This is the fixed half of a drone's outrunner motor. Its foot stands on a 60 mm disc. From the foot face, four M4 screws on a 35 mm circle, on the x and y axes, reach 6 mm in, and the ends of four M3 studs lie flush against the face at ±17 mm. Two 10 × 22 × 6 mm ball bearings have their outer faces at 0 and 35 mm. A stator of 44.05 mm bore sits from 13 to 29 mm, with coils 2.5 mm beyond each end. A bell of 78 mm diameter turns round it, its edge at 10 mm. Torque peaks at 3.5 N m and the rotor rocks with 5 N m; the magnets clear the stator by 0.5 mm. Cooling air and three 2.8 mm phase leads must get in, the leads side by side at 210° from x. Yearly need: 240.

A 0.5 mm air gap demands that bearings and stator share one axis, so I turn their seats on one piece of 6061-T6 and mill only the holes and the notch for the leads.

A 26 mm stem holds the bearings. Their centres are 29 mm apart, so 5 N m loads each with 172 N. The seats are 22.02 mm, for bonding without force on the balls. The lower seat is 6.5 mm deep, which lets that bearing settle where the shaft puts it before the adhesive cures.

The stator sits on a ring of its own, turned from the same piece, 44 mm outside and 41 mm inside, against a shoulder at 13 mm. Peak torque shears its bond by only 0.07 MPa. The space between ring and stem saves 47 g and leaves a 7 mm floor for the M4 threads.

Eleven 12 mm holes let air in past the edge of the disc, which covers the inner half of each, and a notch in the rim takes the leads. Four shallow reliefs in the foot clear the stud ends.

CAD program (build123d, mm):

```python
"""Motor base."""

import math
from build123d import *

LEAD_IN = 0.5
POST_GRID = 34
MOTOR_PCD = 35
LEAD_ANGLE = 210
FOOT_D = 56
RIM_D = 76
BASE_CONE = 7
BASE_H = 9
STEM_D, STEM_BORE, STEM_H = 26, 19, 35
CARRIER_D, CARRIER_BORE, CARRIER_SHOULDER, CARRIER_FLOOR = 44, 41, 46, 7  # the ring that carries the stator
BASE_VENT_D, BASE_VENT_R, BASE_VENT_STEP, LEAD_NOTCH = 12, 29.5, 30, 12
STUD_RELIEF_D, STUD_RELIEF_DEPTH = 3.5, 1  # the foot clears the ends of the M3 studs
BEARING_OD = 22
BEARING_W = 6
LOWER_SEAT_DEPTH = BEARING_W + 0.5  # the lower outer ring floats, and is bonded where the shaft sets it
STATOR_H = 16
STATOR_Z = 13
BEARING_SEAT = BEARING_OD + 0.02
Z = Vector(0, 0, 1)
DOWN = (Align.CENTER, Align.CENTER, Align.MAX)
SIDES = (-1, 1)


def frame(origin, z=Z, x=None):
    """A place whose z and x axes point as given."""
    return Plane(origin=origin, z_dir=z, x_dir=x).location


def polar(radius, angle):
    return radius * math.cos(math.radians(angle)), radius * math.sin(math.radians(angle))


def grid(width, length, x=0, y=0):
    return [(x + i * width / 2, y + j * length / 2) for i in SIDES for j in SIDES]


def bore(places, d, depth):
    """Holes that go down from each place."""
    with Locations(*places):
        Cylinder(d / 2, depth, align=DOWN, mode=Mode.SUBTRACT)


def turned(points):
    """A solid of revolution about z through (radius, z) points."""
    with BuildPart(mode=Mode.PRIVATE) as part:
        with BuildSketch(Plane.XZ):
            Polygon(*points, align=None)
        revolve(axis=Axis.Z)
    return part.part


MOTOR_HOLES = [polar(MOTOR_PCD / 2, 90 * k) for k in range(4)]
BASE_VENTS = [polar(BASE_VENT_R, LEAD_ANGLE + angle) for angle in range(BASE_VENT_STEP, 360, BASE_VENT_STEP)]
CARRIER_TOP = STATOR_Z + STATOR_H

seat, bore_r, stem, carrier = BEARING_SEAT / 2, STEM_BORE / 2, STEM_D / 2, CARRIER_D / 2
with BuildPart() as part:
    add(turned([(seat + 0.3, 0), (FOOT_D / 2, 0), (RIM_D / 2, BASE_CONE), (RIM_D / 2, BASE_H), (CARRIER_SHOULDER / 2, BASE_H),
                (CARRIER_SHOULDER / 2, STATOR_Z), (carrier, STATOR_Z), (carrier, CARRIER_TOP - LEAD_IN), (carrier - LEAD_IN, CARRIER_TOP),
                (CARRIER_BORE / 2, CARRIER_TOP), (CARRIER_BORE / 2, CARRIER_FLOOR), (stem, CARRIER_FLOOR), (stem, STEM_H - LEAD_IN), (stem - LEAD_IN, STEM_H),
                (seat + 0.3, STEM_H), (seat, STEM_H - 0.3), (seat, STEM_H - BEARING_W), (bore_r, STEM_H - BEARING_W),
                (bore_r, LOWER_SEAT_DEPTH), (seat, LOWER_SEAT_DEPTH), (seat, 0.3)]))
    bore([(x, y, CARRIER_FLOOR) for x, y in MOTOR_HOLES], 4, CARRIER_FLOOR)
    bore([frame((x, y, 0), -Z) for x, y in grid(POST_GRID, POST_GRID)], STUD_RELIEF_D, STUD_RELIEF_DEPTH)
    bore([(x, y, BASE_H) for x, y in BASE_VENTS], BASE_VENT_D, BASE_H)
    with BuildSketch():
        with PolarLocations(RIM_D / 2, 1, LEAD_ANGLE):
            SlotCenterToCenter(RIM_D - 2 * BASE_VENT_R, LEAD_NOTCH)
    extrude(amount=BASE_H, mode=Mode.SUBTRACT)

result = part.part
```
